Inside our panel nest, the thin floor under the panel needs support at six points: below each of four gripping tools, below a rubber foot that presses on the panel, and in the middle. Design one support for all six.

The space between the nest's base and the underside of its top is 70 mm. Both are flat MDF. One 4 x 40 countersunk wood screw comes up through the 15 mm base at the centre of each support. A tool pad is 54 mm across and pushes down with about 45 N, or 90 N in denser board; the rubber foot presses with 60 N. The closest nest bolt is 70 mm to the side of a support's centre and needs a 16 mm passage for its head and key. Dry indoor use, thirty a year.

A plain sawn block does this job: 60 x 60 mm in plan, so that it covers the 54 mm pad above it, and 70 mm high to fill the space. Its side is 30 mm from the centre, which leaves 32 mm to the nearest bolt passage.

It is pine, cut with the grain lying flat. The single screw comes from below, and this way it enters side grain, where a wood screw holds much better than in end grain. A 2.8 mm pilot hole, 28 mm deep, keeps the block from splitting; the screw goes in 25 mm after passing the base.

The pressure is tiny, 90 N over 3,600 mm², so softwood across the grain is ample. Top and bottom are glued. The screw holds the block in place until the glue has set.

The part in CadQuery (millimetres):

```python
"""Backing block."""

import cadquery as cq

WALL_H = 70
BACKING_W = 60
WOOD_PILOT, WOOD_PILOT_L = 2.8, 28

block = (
    cq.Workplane("XY")
    .box(BACKING_W, BACKING_W, WALL_H, centered=(True, True, False))
    .faces("<Z")
    .workplane()
    .hole(WOOD_PILOT, WOOD_PILOT_L)
)

result = block
```
